Two conveyor drums are coupled end to end across a 90 mm gap between lanes, and their shafts must stay in line. The bearing holder on each side of the gap has a flat underside 30 mm below the shafts' axis, reaching 24 mm into the gap and lying from 45 to 90 mm behind the axis. An M8 thread, 17 mm deep, sits in the middle of each; the metal around it is free for other holes. Design the piece that ties these two faces together, 40 a year. If one belt is slack, the other pulls its holder backward with 480 N. The piece comes off at each belt change and must bring the shafts back into line when refitted, without measuring.

The two faces' middles are 66 mm apart, so the worst pull makes 480 x 66 = 32 N m in the plane of the plate. A 6061-T6 flat bar, 45 mm deep in that plane and 15 mm thick, sees about 10 MPa across its holes. Stiffness matters more than strength here, so it uses the faces' full 45 mm.

It is 86 mm long, which leaves 2 mm to each lane. The top is faced in one cut, so both holders lie in one plane. An M8 clearance hole at each end takes the bolt, which can't locate anything. That is left to two 6 mm dowels beside each bolt, 30 mm apart, which stop the holder from shifting or turning. Their holes are reamed with both holders bolted on and strung on one mandrel, so refitting restores the line. The three pieces then stay a set.

The model, in build123d:

```python
"""Holder bridge. It spans the gap behind the coupling; z = 0 lies under both inner holders."""

from build123d import *

LANE_GAP = 90
HOLDER_PAD_T = 24
HOLDER_PAD_L = 45
BRIDGE_L = LANE_GAP - 4
BRIDGE_T = 15
DOWEL_D = 6
DOWEL_PITCH = 30
CLEARANCE = {3: 3.4, 4: 4.5, 5: 5.5, 6: 6.6, 8: 9, 10: 11}
DOWN = (Align.CENTER, Align.CENTER, Align.MAX)


def screw_hole(d, depth=None):
    """A clearance hole for that thread, at the places in use."""
    Hole(CLEARANCE[d] / 2, depth)


with BuildPart() as part:
    Box(BRIDGE_L, HOLDER_PAD_L, BRIDGE_T, align=DOWN)
    with GridLocations(LANE_GAP - HOLDER_PAD_T, 0, 2, 1):
        screw_hole(8)
        with GridLocations(0, DOWEL_PITCH, 1, 2):
            Hole(DOWEL_D / 2)

result = part.part
```
